- **Purpose:** carries the battery's guide, the tail cover and a radar on a drone's frame.
- **Datum:** frame's centre; x aft, y right, heights from the rails' top.
- **Frame:** cross member at x = 74 to 94, end rail at 245 to 275, side rails at y = ±165 to ±195. M5 threads at (260, ±109) and (189, ±180).
- **Battery guide:** a sleeve of 136 × 218 mm centred on (172, 0) passes down through the deck, with a 1.25 mm root radius under its flange. M4 screws at (84, ±60) and (282, ±60).
- **Tail cover:** rim corners (318, ±60), (315, ±168), (286, ±203), (112, ±203); M4 at (205, ±135) and (298, ±150). A gate stub 8 mm wide may remain under its rim at (318, 0).
- **Radar below:** M4 at (297, ±30).
- **Tank in front:** its well ends at x = 72 and reaches to y = ±150; from 9 mm up, its head overhangs to x = 98.
- **Arm lock nuts:** 66 mm across, axis at -33, running outward at 45° from (281, ±201). They must turn freely.
- **Load:** 11 kg battery at up to 31.5 m/s², with the drone's tank empty.
- **Conditions:** spray and washing.
- **Quantity:** 1,000 a year.

The battery presses down with 11 × 31.5 = 350 N, and the frame lies under the deck on all four sides. A flat 2 mm sheet of 5052-H32 is enough, and laser cutting gives outline and holes in one pass.

The opening is 138.5 × 220.5 mm, which leaves 1.25 mm round the guide's sleeve for its root radius. In front of it a strip about 28 mm wide remains, and most of that rests on the cross member.

The lock nuts reach exactly to the deck's underside, so a sharp corner would rub on them. The two corners above them are therefore rounded to 50 mm and stand back under the cover's rim. A notch 16 mm wide and 2.4 mm deep at the tail clears the cover's gate stub, so the rim sits flat.

Edges are broken by 0.3 mm, and the sheet is anodised against the chemicals.

CAD program (build123d, mm):

```python
"""Rear deck. Heights count from the ground here: the rails' top, on which it lies, is at z = 577."""

from build123d import *

FRAME_X = 260
FRAME_Y = 180
RAIL_H = 60
RAIL_Z = 547
RAIL_TOP = RAIL_Z + RAIL_H / 2
LEG_PORT = 71
MEMBER_X = (-157, 84)
MEMBER_W = 20
DECK_T = 2
WALL = 2.5                                   # of mouldings and die castings
ROOT_R = WALL / 2
WELL_HALF = 150
RADAR_X = 297
RADAR_SCREWS = [(0, -30), (0, 30)]
REAR_PLAN = [(318, 60), (315, 168), (286, 203), (112, 203)]
REAR_SCREWS = [(x, s * y) for x, y in ((205, 135), (298, 150)) for s in (-1, 1)]
BATTERY_X = 172
BATTERY_BODY = (130, 212)
GUIDE_PLAY = 0.5
GUIDE_SCREW_X = (MEMBER_X[1], 282)
GUIDE_SCREW_Y = 60
BOTH = (-1, 1)
CLEAR = {2.5: 2.9, 3: 3.4, 4: 4.5, 5: 5.5, 6: 6.6, 8: 9}


def mirrored(points):
    """Corners (x, y, ...) and their images about y = 0, in order round an outline."""
    return [*points, *[(x, -y, *more) for x, y, *more in reversed(points) if y]]


def oblong(length, width, radius=0, x=0, y=0):
    return [(x + a * length / 2, y + b * width / 2, radius) for a, b in ((1, 1), (-1, 1), (-1, -1), (1, -1))]


def rounded(corners):
    """A plane outline through corners (x, y) or (x, y, radius)."""
    with BuildSketch() as outline:
        with BuildLine():
            Polyline(*[c[:2] for c in corners], close=True)
        make_face()
        for x, y, radius in (c for c in corners if len(c) > 2 and c[2]):
            fillet(outline.vertices().sort_by_distance((x, y, 0))[0], radius)
    face = outline.sketch.face()
    return face if face.normal_at().Z > 0 else -face


def plate(outline, holes, low, thick):
    """A flat sheet with round holes ((x, y), diameter)."""
    with BuildPart() as part:
        with BuildSketch(Plane.XY.offset(low)):
            add(outline)
            for at, d in holes:
                with Locations(at):
                    Circle(d / 2, mode=Mode.SUBTRACT)
        extrude(amount=thick)
    return part.part


def around(centre, offsets):
    return [(centre[0] + x, centre[1] + y) for x, y in offsets]


def deck_screws(sx):
    return [(sx * x, s * y) for x, y in ((FRAME_X, FRAME_Y - LEG_PORT), (FRAME_X - LEG_PORT, FRAME_Y)) for s in BOTH]


GUIDE_SCREWS = [(x, s * GUIDE_SCREW_Y) for x in GUIDE_SCREW_X for s in BOTH]
GUIDE_IN = [size + 2 * GUIDE_PLAY for size in BATTERY_BODY]
REAR_DECK_HOLES = [*[(at, CLEAR[5]) for at in deck_screws(1)], *[(at, CLEAR[4]) for at in (*GUIDE_SCREWS, *REAR_SCREWS, *around((RADAR_X, 0), RADAR_SCREWS))]]
GATE_NOTCH = (2.4, 16)   # in the deck's edge, for what is left of the gate under the cover's rim
SLEEVE_ROOM_R = 50       # the deck's corners over the rear arms stand back, so that the lock sleeves turn clear of them

with BuildSketch() as outline:
    front = MEMBER_X[1] - MEMBER_W / 2 + 1
    add(rounded(mirrored([*[(x, y, 16) for x, y in REAR_PLAN[:2]], (*REAR_PLAN[2], SLEEVE_ROOM_R), (REAR_PLAN[3][0] - 8, REAR_PLAN[3][1], 16), (front, WELL_HALF, 8)])))
    add(rounded(oblong(*[size + 2 * (WALL + ROOT_R) for size in GUIDE_IN], 5, BATTERY_X)), mode=Mode.SUBTRACT)
    add(rounded(oblong(2 * GATE_NOTCH[0], GATE_NOTCH[1], 2, REAR_PLAN[0][0])), mode=Mode.SUBTRACT)

result = plate(outline.sketch, REAR_DECK_HOLES, RAIL_TOP, DECK_T)
```
